- Trim over the upper chest and shoulders of a humanoid; it also closes the open top of the chest cover.
- Datum: floor under the spine; x forward, z up.
- Cover's skin, a near-rectangular oval, at z 1350, 1410, 1448, 1470 and 1480: front at x 119, 108, 80, 54 and 34; half width 137, 137, 136, 131 and 122. It is open on top above about z 1475.
- The cover ends at a seam at x 0 and comes off forward, with the trim on it.
- A neck collar, 140 across, stands at x 14, y 0. Lifting eyes, 35 wide at this height, stand at x 22, y ±108. All of them stay on the robot.
- No load but handling.
- 100 a year.

The panel follows a doubly curved skin and is needed only 100 times a year, so a mould wouldn't pay. I print it in PA12 powder and paint it.

It is 1.8 mm thick and lies on the chest cover with a 0.2 mm gap for glue, so it stands 2 mm proud. It reaches 125 mm to each side and runs down the front to about z 1336. That gives a wide glued area on the sloping chest, which holds the part that spans the open top.

The cover has to come off forward past the collar and lifting eyes. Closed holes would catch on them, so the openings are notches that run straight back to the seam. The collar's is 142 wide. Those for the eyes start 89.5 mm from the centre and run out over the panel's side edges. Each leaves about 1 mm of room. The rear edge stops 0.4 mm short of the seam.

The part in CadQuery (millimetres):

```python
"""Yoke panel. A trim panel that follows the cover's skin and is glued onto it."""

import math
import cadquery as cq

X = cq.Vector(1, 0, 0)
LIFTING_EYE = (22, 108)
SEAM = 0.4
GLUE_GAP = 0.2
COLLAR_X = 14
COLLAR_D = 140
EYE_HOLE = 37
TORSO_ROWS = ((1050, -78, 101, 108, 2.5, 0), (1100, -88, 104, 122, (2.6, 2.4), 0), (1170, -102, 108, 131, 2.6, 0), (1270, -108, 117, 136, 2.6, 0), (1350, -108, 119, 137, 2.6, 0),
              (1410, -100, 108, 137, 2.7, 0), (1448, -82, 80, 136, 2.9, 0), (1470, -58, 54, 131, 3.2, 0), (1480, -36, 34, 122, 3.2, 0))

CROWN = 0.15  # the share of an ellipse in each section, which gives its flanks their draft


def quarter(depth, half, full):
    """Seven even points on a quarter of a crowned superellipse, from (0, half) to (depth, 0)."""
    def swell(share):
        return CROWN * share + (1 - CROWN) * round(share, 12) ** (2 / (1.25 * full - 0.5))

    fine = [cq.Vector(depth * swell(math.sin(k * math.pi / 400)), half * swell(math.cos(k * math.pi / 400)), 0) for k in range(201)]
    run = [0]
    for a, b in zip(fine, fine[1:]):
        run.append(run[-1] + (b - a).Length)
    points = [fine[0]]
    for k in range(1, 6):
        s = run[-1] * k / 6
        i = sum(r <= s for r in run) - 1
        points.append(fine[i] + (fine[i + 1] - fine[i]) * ((s - run[i]) / (run[i + 1] - run[i])))
    return [*points, fine[-1]]


def skin_section(z, back, front, right, left, full_front, full_back, widest):
    """A front and a rear half that meet at the widest line."""
    edges = []
    for depth, full in ((front - widest, full_front), (back - widest, full_back)):
        points = [point + cq.Vector(widest, 0, z) for point in quarter(depth, left, full) + quarter(depth, right, full)[-2::-1]]
        ways = [X * math.copysign((points[1] - points[0]).Length, depth), X * math.copysign((points[-2] - points[-1]).Length, -depth)]
        edges.append(cq.Edge.makeSpline(points, tangents=ways, parameters=list(range(13)), scale=False))
    return cq.Wire.assembleEdges(edges)


def written_out(row):
    z, back, front, wide, full, widest = row
    return [z, back, front, -wide, wide, *(full if isinstance(full, tuple) else (full, full)), widest]


def even(rows, count=18):
    """Rows at even steps, on curves that pass through the given ones without overshoot."""
    steps = [math.hypot(b[0] - a[0], max(abs(v - u) for u, v in zip(a[1:5], b[1:5]))) for a, b in zip(rows, rows[1:])]
    rates = [[(v - u) / h for u, v in zip(a, b)] for a, b, h in zip(rows, rows[1:], steps)]
    slopes = [rates[0], *([2 * p * q / (p + q) if p * q > 0 else 0 for p, q in zip(a, b)] for a, b in zip(rates, rates[1:])), rates[-1]]
    out = []
    for i in range(count):
        s, k = i * sum(steps) / (count - 1), 0
        while k < len(steps) - 1 and s > steps[k]:
            s, k = s - steps[k], k + 1
        t, h = s / steps[k], steps[k]
        out.append([(1 + 2 * t) * (1 - t) ** 2 * a + t * (1 - t) ** 2 * h * p + t * t * (3 - 2 * t) * b + t * t * (t - 1) * h * q
                    for a, b, p, q in zip(rows[k], rows[k + 1], slopes[k], slopes[k + 1])])
    return out


def skin(rows, under, closed):
    """The smooth solid that lies so far under the rows and runs past the ends (bottom, top) that aren't closed."""
    rows = [written_out(row) for row in rows]
    near = [(rows[max(k - 1, 0)], rows[min(k + 1, len(rows) - 1)]) for k in range(len(rows))]
    leans = [[math.atan2(b[i] - a[i], b[0] - a[0]) * (-1) ** i for i in range(1, 5)] for a, b in near]
    drops = [under * math.sin(sum(lean) / 4) for lean in leans]
    drops[0], drops[-1] = under if closed[0] else -1, -under if closed[1] else 1
    rows = [[r[0] + drop, *(r[i] - (-1) ** i * (under / math.cos(a) - drop * math.tan(a)) for i, a in zip(range(1, 5), lean)), *r[5:]]
            for r, lean, drop in zip(rows, leans, drops)]
    return cq.Solid.makeLoft([skin_section(*row) for row in even(rows)])


def neck_hole(x, y, d):
    """Round the collar or a lifting eye, and straight out to the chest's seam."""
    return (
        cq.Workplane("XY", origin=(0, 0, 1425))
        .moveTo(0, y - d / 2)
        .lineTo(x, y - d / 2)
        .threePointArc((x + d / 2, y), (x, y + d / 2))
        .lineTo(0, y + d / 2)
        .close()
        .extrude(1530 - 1425)
    )


proud = 2
bed = 0

# The yoke parts where chest and back do, so that each comes off by itself.
patch = (
    cq.Workplane("XZ")
    .polyline([(-30, 1500), (-30, 1462), (44, 1410), (86, 1340), (150, 1332), (150, 1500)])
    .close()
    .extrude(125, both=True)
    .edges(cq.selectors.NearestToPointSelector((44, 0, 1410)))
    .fillet(40)
    .edges(cq.selectors.NearestToPointSelector((86, 0, 1340)))
    .fillet(20)
    .intersect(cq.Workplane("XY").box(160 - SEAM, 260, 230, centered=(False, True, False)).translate((SEAM, 0, 1300)))
)

eye_x, eye_y = LIFTING_EYE
for x, y, d in [(COLLAR_X, 0, COLLAR_D + 2), (eye_x, eye_y, EYE_HOLE), (eye_x, -eye_y, EYE_HOLE)]:
    patch = patch.cut(neck_hole(x, y, d))

result = (
    patch
    .intersect(cq.Workplane(obj=skin(TORSO_ROWS, -proud, (True, True))))
    .cut(cq.Workplane(obj=skin(TORSO_ROWS, bed - GLUE_GAP, (False, True))))
)
```
